A rover's gripper closes two parallel fingers on tools and stones, and each hangs from two pairs of links by 5 mm sleeves that lie 12 mm apart on a level line, in a gap of 10.4 mm between the links. Taking the sleeve nearer the other finger as datum, the gripping face lies 7 mm toward that finger and is a rubber pad, 13 by 10 mm and 1.5 mm thick, at the tip, which must reach at least 55 mm below the sleeves. Each finger presses with up to 75 N, or 100 N when it also carries a load from below, sometimes on the very end of its tip, and works in sand; two a year are needed, with spares wanted quickly when one breaks.

Spares within hours point to printing, and PETG is tough enough to bend before it snaps. The finger is one flat shape, 10 mm thick, so it runs between the links with 0.2 mm on each side. Printed solid and lying flat, its beads run along it, the way it bends, and one shape serves both sides when turned over.

It reaches 63 mm below the sleeves and tapers from a broad head to a tip 3 mm thick at its end, which gets under small stones. With 100 N on the very end, the section 8 mm further up, 4.5 mm thick, sees 24 MPa, about half of what PETG bears. At the head the sleeves share the moment: 100 × 63 / 12 = 525 N, or 11 MPa in each hole.

The holes are 5.2 mm, so the finger turns freely on its sleeves. A flat 5.5 mm from the datum takes the glued pad, and a window lightens the middle.

CAD program (FreeCAD, mm):

```python
"""Finger."""

import FreeCAD as App
import Part
from FreeCAD import Vector

PALM_T = 10
KNUCKLE_PITCH = 12
PIVOT_D = 5
FINGER_L = 63
FINGER_FACE = -7
PAD_L = 13
PAD_T = 1.5


def at(points, z=0):
    return [Vector(x, y, z) for x, y in points]


def drill(shape, places, d):
    """Holes along z through each place."""
    for p in places:
        shape = shape.cut(Part.makeCylinder(d / 2, PALM_T + 2, p))
    return shape


def upright(shape):
    return [e for e in shape.Edges if e.BoundBox.ZLength > PALM_T / 2]


face, back, pad = FINGER_FACE + PAD_T, KNUCKLE_PITCH + 7.5, PAD_L - FINGER_L
bottom = -PALM_T / 2

outline = Part.makePolygon(at([(face + 1, -10), (face + 1, 6), (back, 6), (face + 10, 8 - FINGER_L), (face + 4.5, 8 - FINGER_L), (face + 3, -FINGER_L), (face, -FINGER_L), (face, pad)], bottom)).Edges
outline.append(Part.Arc(*at([(face, pad), (face + 2.5, -46.5), (face, -43)], bottom)).toShape())
outline.append(Part.LineSegment(*at([(face, -43), (face, -37)], bottom)).toShape())
outline.append(Part.Arc(*at([(face, -37), (face + 4.5, -23), (face + 1, -10)], bottom)).toShape())
finger = Part.Face(Part.Wire(outline)).extrude(Vector(0, 0, PALM_T))
finger = finger.makeFillet(3, [e for e in upright(finger) if e.CenterOfMass.y > 0])

window = Part.makePolygon(at([(4, -18), (8.5, -18), (2.5, -39), (0, -38), (3.5, -28), (4, -18)], bottom))
window = Part.Face(window).extrude(Vector(0, 0, PALM_T))
window = window.makeFillet(0.8, upright(window))
finger = finger.cut(window)

finger = drill(finger, at([(0, 0), (KNUCKLE_PITCH, 0)], bottom - 1), PIVOT_D + 0.2)

result = finger
Part.show(result)
```
